A scissor arm opens as its moving pivots travel 186 mm along two parallel aluminium tubes, 15 mm square with sharp corners. One of these parts rides on each tube. From the tube's axis, the pivot lies 34 mm forward. Its link is clamped to a 7 mm sleeve, which must turn in this part between 10.6 and 20.6 mm toward the other tube. Two 15 mm square cross tubes lie on the upper ends of both riders, 19 mm ahead of and behind the axis, and keep the pair level. The pivot puts up to about 30 N across the tube. It runs dry, indoors, a few dozen times a season. A year's need is two.

Acetal slides on bare aluminium without grease, and two pieces are quickly milled from a block. The window is 15.4 mm square, which gives 0.2 mm a side. A cutter can't leave the sharp corners that the tube needs, so 6.5 mm holes relieve them.

The pull along the tube acts 34 mm off its axis. A rider 25 mm long would jam only at a friction of 25 / (2 × 34) = 0.37, and acetal on aluminium is near 0.2. A 10 mm lug reaches forward to the pivot, with a fillet where it joins the body. Two 4.2 mm holes run the full length for the cross tubes' bolts.

The pivot's hole is at half height. Turned upside down, the same piece therefore fits the opposite tube.

The part in build123d (millimetres):

```python
"""Slider. Acetal; its origin is on the mast tube's axis, and its lug takes the scissor's moving pivot."""

from build123d import *

T = 15  # frame tube
H = T / 2
LIGHT = 10  # light tube, and the thickness of links
SHEET = 3.04
CLEAR = {2: 2.2, 3: 3.2, 3.5: 3.8, 4: 4.2, 5: 5.2, 6: 6.2}  # clearance holes
PLAY = 0.1  # end play on each side of a turning link
LINK_END = 9
MAST_A = 41
SCISSOR_A = 75
SPACER_LENGTH = 84
SLEEVE_D = 7
SLEEVE_FLANGE = 1
SLEEVE_LENGTH = SLEEVE_FLANGE + LIGHT + 2 * PLAY
SLEEVE_Y = SPACER_LENGTH / 2 + LIGHT
OUTER_LINK_Y = SLEEVE_Y + SLEEVE_FLANGE + PLAY + LIGHT / 2
FOOT_Y = SLEEVE_Y + SLEEVE_LENGTH
MAST_Y = FOOT_Y + SHEET + H
SLIDER_HEIGHT, SLIDER_TUBES, SLIDER_PLAY = 25, (22, 60), 0.4
SLIDER_RELIEF, SLIDER_RELIEF_AT = 6.5, 5.9
Y = Vector(0, 1, 0)


def square(half):
    return [Vector(i * half, j * half) for i in (-1, 1) for j in (-1, 1)]


rear, front, lug = SLIDER_TUBES[0] - H - MAST_A, SLIDER_TUBES[1] + H - MAST_A, SCISSOR_A + LINK_END - MAST_A
inside = OUTER_LINK_Y - LIGHT / 2 - MAST_Y
with BuildPart() as block:
    with BuildSketch() as plan:
        Polygon((rear, inside), (lug, inside), (lug, inside + LIGHT), (front - 3, inside + LIGHT), (front - 3, T), (rear, T), align=None)
        fillet(plan.vertices().filter_by(lambda v: abs(v.X - front + 3) < 1e-3 and v.Y < 0), 3.5)
        Rectangle(T + SLIDER_PLAY, T + SLIDER_PLAY, mode=Mode.SUBTRACT)
        with Locations(*square(SLIDER_RELIEF_AT)):
            Circle(SLIDER_RELIEF / 2, mode=Mode.SUBTRACT)
        with Locations(*((a - MAST_A, 0) for a in SLIDER_TUBES)):
            Circle(CLEAR[4] / 2, mode=Mode.SUBTRACT)
    extrude(amount=SLIDER_HEIGHT)
    with Locations(Plane((SCISSOR_A - MAST_A, inside, SLIDER_HEIGHT / 2), z_dir=-Y)):
        Hole(SLEEVE_D / 2, LIGHT)

result = block.part
```
